Design the frame that holds the stator and both end shields of a 550 W brake motor, for dusty halls that are hosed down (IP55). From its front face, a steel stator 120.1 mm across sits at 30 to 95 mm, and shields with 120 mm spigots, 4 mm long, close the ends at 0 and 139 mm; the front one has four M5 screws 60 mm to each side and 37.5 mm above and below the axis, the rear one four M5 on a 142 mm circle. A 95 x 89 mm lid, 82 mm above the axis and centred at 60.5 mm, covers the terminal board, rectifier and M20 cable entry, and is held by two M4 screws in opposite corners, 43.3 mm along the axis and 40.2 mm across from its centre, the front one on the cable entry's side; the brake's leads leave the box to the rear through a grommet in a 6.5 mm hole; a fan blows along the frame from the rear, the frame warms by 60 K, the brake's 8.6 N m passes through it, and 4,000 a year are wanted.

The frame has to shed heat, keep water out and hold both shields on one axis. A380 die-casting gives fins, terminal box and screw bosses in one piece, and 4,000 a year carry the die. One bore of 120 mm runs from end to end, so stator and both spigots share a single machined seat.

The barrel wall is 3.5 mm. Shrinking it on the stator stretches it by 0.1 mm, or about 0.1 / 120 x 71,000 = 59 N/mm². When 60 K warmer it gives up about 0.07 mm of that grip, so a hole for a 4 mm pin is drilled through the wall inside the box, where it stays dry.

The fins stand in parallel rows at 12.5 mm pitch, 2 mm thick at the tip. Parallel fins let each part of the die pull straight off, and they lie along the fan's air. Two 42 x 8 mm windows, just beyond the stator's ends, bring the winding's leads into the box.

The model, in FreeCAD:

```python
"""Motor frame. Its front face lies on z = 0, the axis runs to the rear along +z, and y is up."""

import FreeCAD as App
import Part
from FreeCAD import Vector
from math import cos, radians, sin, sqrt, tan

SIDES = (-1, 1)
DIAGONALS = (45, 135, 225, 315)
DRAFT = 1.5
STOCK = 0.5
LEAD_IN, LEAD_ANGLE = 0.6, 30  # cone by which the stator and the rear shield enter the bore
CLEAR = {4: 4.5, 5: 5.5, 6: 6.6, 10: 12}
PITCH = {4: 0.7, 5: 0.8, 6: 1, 8: 1.25}
FRAME_L = 139
BARREL_D = 127
STATOR_D = 120
COLLAR_L = 19
FINS, FIN_PITCH, FIN_T, FIN_TIP = 8, 12.5, 2, 70
BANK_W = (FINS - 1) * FIN_PITCH + FIN_T
FOOT_BOSSES, SHORT_FIN = (56, 91), 104
FRONT_SCREWS = [(a * 60, b * 3 * FIN_PITCH) for a in SIDES for b in SIDES]
FRONT_RELIEF = 6.5
COLLAR_CORE = 14
REAR_PCD = 142
REAR_BOSS = 10
BOX_Z, BOX_L, BOX_TOP, BOX_WALL, BOX_R = 60.5, 95, 82, 4, 3
BOX_W = BANK_W - 2 * (BOX_TOP - FIN_TIP) * tan(radians(DRAFT))
KNOCKOUTS, KNOCKOUT_ROOT, ENTRY_Y = ((38, 19), (74, 21)), 41.5, 66
LID_BOSS = 9
LID_SCREWS = [(s * 43.3, -s * 40.2) for s in SIDES]
PLATE_Z = 80
PLATE_HOLES = 84
PLATE_SCREWS = [(FIN_PITCH / 2, PLATE_Z + s * PLATE_HOLES / 2) for s in SIDES]
BOARD_Y = 72
STUD_PITCH = 18
SHELF_X = 32
SHELF_Y = 64
SHELF_Z = 66
BOX_TAP = 8.2
EARTH_Y, EARTH_SPOT = SHELF_Y - STOCK, 10
BOX_SCREWS = [(-STUD_PITCH / 2, BOARD_Y, BOX_Z), (STUD_PITCH / 2, BOARD_Y, BOX_Z), (SHELF_X, SHELF_Y, SHELF_Z), (-SHELF_X, SHELF_Y, SHELF_Z)]
WINDOWS, ENTRY_Z, ENTRY_FACE, ENTRY_D = (23, 99), 37, 48, 20
GROMMET_X = 2 * FIN_PITCH
GROMMET_Y = 72
GROMMET_D = 6.5
STATOR_PIN, STATOR_PIN_TIP = (4, 8), 56  # diameter and length; radius


def polar(radius, angle):
    return radius * cos(radians(angle)), radius * sin(radians(angle))


def bolt_circle(diameter, angles=DIAGONALS):
    return [polar(diameter / 2, a) for a in angles]


def lean(depth, angle=DRAFT):
    return depth * tan(radians(angle))


def outline(corners, radius=0):
    """Square corners, counterclockwise and rounded, as a wire that can grow."""
    points = [Vector(*c) for c in corners]

    def wire(grow):
        bends = []
        for before, corner, after in zip(points[-1:] + points[:-1], points, points[1:] + points[:1]):
            u = (corner - before).normalize()
            v = (after - corner).normalize()
            turn = u.cross(v).z  # 1 at outer corners, -1 at inner ones
            tip = corner + (u - v) * (turn * grow)
            r = radius + turn * grow if radius else 0
            bends.append((tip - u * r, tip - (u - v) * (r * (1 - sqrt(0.5))), tip + v * r))
        edges = []
        for bend, following in zip(bends, bends[1:] + bends[:1]):
            if radius:
                edges.append(Part.Arc(*bend).toShape())
            edges.append(Part.LineSegment(bend[2], following[0]).toShape())
        return Part.Wire(edges)

    return wire


def rectangle(width, height, radius=0):
    x, y = width / 2, height / 2
    return outline([(-x, -y), (x, -y), (x, y), (-x, y)], radius)


def slot(length, width):
    """A slot along y, as a wire that can grow."""
    y = (length - width) / 2

    def wire(grow):
        r = width / 2 + grow
        return Part.Wire([
            Part.LineSegment(Vector(r, -y, 0), Vector(r, y, 0)).toShape(),
            Part.Arc(Vector(r, y, 0), Vector(0, y + r, 0), Vector(-r, y, 0)).toShape(),
            Part.LineSegment(Vector(-r, y, 0), Vector(-r, -y, 0)).toShape(),
            Part.Arc(Vector(-r, -y, 0), Vector(0, -y - r, 0), Vector(r, -y, 0)).toShape(),
        ])

    return wire


def drafted(wire, place, along, depth, draft):
    """A prism that narrows with depth, or widens if the draft is negative."""
    end = wire(-lean(depth, draft)).translated(Vector(0, 0, depth))
    prism = Part.makeLoft([wire(0), end], True, True)
    prism.Placement = App.Placement(Vector(*place), App.Rotation(Vector(0, 0, 1), Vector(*along)))
    return prism


def edges_at(shape, x, y, z):
    """The edges that have their middle at a point."""
    return [e for e in shape.Edges if e.CenterOfMass.distanceToPoint(Vector(x, y, z)) < 0.01]


def turned_about_z(shape, angle):
    return shape.rotated(Vector(0, 0, 0), Vector(0, 0, 1), angle)


def drill(part, places, along, diameter, depth):
    return part.cut([Part.makeCylinder(diameter / 2, depth, Vector(*p), Vector(*along)) for p in places])


def tap(part, places, along, size, depth):
    """Blind threads, as a rule drilled two pitches deeper."""
    part = drill(part, places, along, size, depth)
    return drill(part, places, along, size - PITCH[size], depth + 2 * PITCH[size])


def cored(part, places, along, diameter, depth, draft=2):
    """Tapered holes that the die leaves."""
    r = diameter / 2
    return part.cut([Part.makeCone(r, r - lean(depth, draft), depth, Vector(*p), Vector(*along)) for p in places])


def level(points, z):
    return [(*p, z) for p in points]


def fin_bank(collar):
    """Parallel fins that point to +y; with a collar, the grooves stop short of the front face."""
    root = 40
    foot = BANK_W / 2 + lean(FIN_TIP - root)
    front = (-STOCK, -STOCK) if collar else (COLLAR_L - 2, COLLAR_L)
    side = [(root, front[0]), (FIN_TIP, front[1]), (FIN_TIP, FRAME_L - 1.5), (root, FRAME_L - 0.5), (root, front[0])]
    bank = Part.Face(Part.makePolygon([Vector(-foot, y, z) for y, z in side])).extrude(Vector(2 * foot, 0, 0))
    bank = bank.makeFillet(7, edges_at(bank, 0, FIN_TIP, FRAME_L - 1.5))
    section = [(-foot, root), (foot, root), (BANK_W / 2, FIN_TIP), (-BANK_W / 2, FIN_TIP), (-foot, root)]
    section = Part.Face(Part.makePolygon([Vector(x, y, -FRAME_L) for x, y in section]))
    bank = bank.common(section.extrude(Vector(0, 0, 2 * FRAME_L)))
    groove_l = FRAME_L + 5
    groove = rectangle(FIN_PITCH - FIN_T, groove_l)
    z = (COLLAR_L if collar else 0) + groove_l / 2
    return bank.cut([
        drafted(groove, ((i - (FINS - 2) / 2) * FIN_PITCH, FIN_TIP, z), (0, -1, 0), FIN_TIP - root + 1, DRAFT)
        for i in range(FINS - 1)
    ])


LID_TAPS = [(x, BOX_TOP, BOX_Z + z) for z, x in LID_SCREWS]


def frame_casting():
    bank = fin_bank(True)
    frame = turned_about_z(bank, 90).fuse(turned_about_z(bank, 270))
    # the lowest side fins are shorter
    short = [(FIN_TIP + 1, SHORT_FIN), (FIN_TIP + 1, FRAME_L), (46, FRAME_L), (46, SHORT_FIN + 9), (FIN_TIP + 1, SHORT_FIN)]
    frame = frame.cut([
        Part.Face(Part.makePolygon([Vector(s * x, -40, z) for x, z in short])).extrude(Vector(0, -8, 0))
        for s in SIDES
    ])
    bank = fin_bank(False)

    bosses = []
    for z in FOOT_BOSSES:  # for screwed-on feet
        boss = drafted(rectangle(7.5, 19), (FIN_TIP - 2, 41, z), (-1, 0, 0), 24, -DRAFT)
        long_edges = [e for e in boss.Edges if e.CenterOfMass.x > FIN_TIP - 2.01 and e.Length > 10]
        bosses.append(boss.makeFillet(3.5, long_edges))
    # for the brake shield's screws
    z = FRAME_L - REAR_BOSS + (REAR_BOSS + 1) / 2
    boss = drafted(rectangle(REAR_BOSS + 1, 12), (56, 50, z), (-1, 0, 0), 13, -DRAFT)
    bosses.append(boss.makeFillet(5.5, edges_at(boss, 56, 56, z)))
    bosses += [b.mirror(Vector(0, 0, 0), Vector(0, 1, 0)) for b in bosses]
    bosses += [b.mirror(Vector(0, 0, 0), Vector(1, 0, 0)) for b in bosses]
    # bosses for the rating plate
    bosses += [Part.makeCone(3, 3 + lean(9), 9, Vector(-FIN_TIP, y, z), Vector(1, 0, 0)) for y, z in PLATE_SCREWS]

    box = drafted(rectangle(BOX_W, BOX_L, BOX_R), (0, BOX_TOP, BOX_Z), (0, -1, 0), BOX_TOP - 44, -DRAFT)
    frame = frame.fuse([bank, turned_about_z(bank, 180)] + bosses + [box])

    # the room in the box leaves two corners for the lid's screws
    x, z = BOX_W / 2 - BOX_WALL, BOX_L / 2 - BOX_WALL
    lid_z, lid_x = [abs(c) - LID_BOSS / 2 for c in LID_SCREWS[0]]
    half = [(-x, -z), (lid_x, -z), (lid_x, -lid_z), (x, -lid_z)]
    room = outline(half + [(-a, -b) for a, b in half], 2)
    frame = frame.cut(drafted(room, (0, BOX_TOP, BOX_Z), (0, -1, 0), BOX_TOP - 46, 1))

    bosses = [drafted(slot(24, 8), p, (0, -1, 0), 15, -DRAFT) for p in BOX_SCREWS]
    barrel = Part.makeCylinder(BARREL_D / 2, FRAME_L + 2 * STOCK, Vector(0, 0, -STOCK))
    frame = frame.fuse(bosses + [barrel]).removeSplitter()
    frame = frame.cut(Part.makeBox(200, 200, 10, Vector(-100, -100, FRAME_L + STOCK)))
    frame = frame.cut([
        Part.makeCone(STATOR_D / 2 - 0.25, STATOR_D / 2 - 1, FRAME_L / 2 + STOCK, Vector(0, 0, z), Vector(0, 0, way))
        for z, way in ((-STOCK, 1), (FRAME_L + STOCK, -1))
    ])

    # the collar is hollow
    hollow = drafted(rectangle(2 * FIN_TIP - 5, 65), (0, 0, -STOCK), (0, 0, 1), COLLAR_CORE, 2)
    r = BARREL_D / 2 - 0.3
    hollow = hollow.cut(Part.makeCone(r, r + lean(COLLAR_CORE, 2), COLLAR_CORE, Vector(0, 0, -STOCK)))
    frame = frame.cut(hollow)
    frame = cored(frame, level(FRONT_SCREWS + [(a * 52.5, b * 40) for a in SIDES for b in SIDES], -STOCK), (0, 0, 1), 4, COLLAR_CORE)
    frame = cored(frame, level(bolt_circle(REAR_PCD), FRAME_L + STOCK), (0, 0, -1), 3.8, REAR_BOSS - 2)

    # for the winding's leads
    frame = frame.cut([drafted(rectangle(42, 8, 3), (0, BARREL_D / 2 + 1, z), (0, -1, 0), 10, 3) for z in WINDOWS])
    for z, diameter in KNOCKOUTS:  # a ring groove leaves a thin web round each
        r, root, out = diameter / 2, Vector(-KNOCKOUT_ROOT, ENTRY_Y, z), Vector(-1, 0, 0)
        groove = Part.makeCone(r, r + 0.3, BOX_WALL, root, out)
        frame = frame.cut(groove.cut(Part.makeCone(r - 0.9, r - 1.2, BOX_WALL, root, out)))
    # boss for the gland
    return frame.fuse(Part.makeCone(14, 14 + lean(5, 5), 5, Vector(ENTRY_FACE, ENTRY_Y, ENTRY_Z), Vector(-1, 0, 0)))


frame = frame_casting()
frame = frame.common(Part.makeCylinder(STATOR_D, FRAME_L).cut(Part.makeCylinder(STATOR_D / 2, FRAME_L)))
frame = frame.cut(Part.makeCone(STATOR_D / 2 + LEAD_IN, STATOR_D / 2 - LEAD_IN, lean(2 * LEAD_IN, 90 - LEAD_ANGLE), Vector(0, 0, FRAME_L), Vector(0, 0, -1)))
frame = drill(frame, [(-SHELF_X, EARTH_Y, SHELF_Z)], (0, 1, 0), EARTH_SPOT, 1)  # bare seat of the earth terminal
frame = drill(frame, level(FRONT_SCREWS, 0), (0, 0, 1), 5, COLLAR_L + 2)
frame = drill(frame, level(FRONT_SCREWS, 0), (0, 0, 1), CLEAR[5], FRONT_RELIEF)
frame = drill(frame, level(bolt_circle(REAR_PCD), FRAME_L), (0, 0, -1), 5, REAR_BOSS + 2)
frame = tap(frame, LID_TAPS + BOX_SCREWS, (0, -1, 0), 4, BOX_TAP)
frame = drill(frame, [(ENTRY_FACE, ENTRY_Y, ENTRY_Z)], (-1, 0, 0), ENTRY_D, 9)  # M20 x 1.5
frame = drill(frame, [(GROMMET_X, GROMMET_Y, BOX_Z + BOX_L / 2 + 1)], (0, 0, -1), GROMMET_D, 6)
frame = drill(frame, [(-FIN_TIP, y, z) for y, z in PLATE_SCREWS], (1, 0, 0), 1.75, 7)
frame = drill(frame, [(0, STATOR_PIN_TIP, BOX_Z)], (0, 1, 0), *STATOR_PIN)

result = frame
Part.show(result)
```
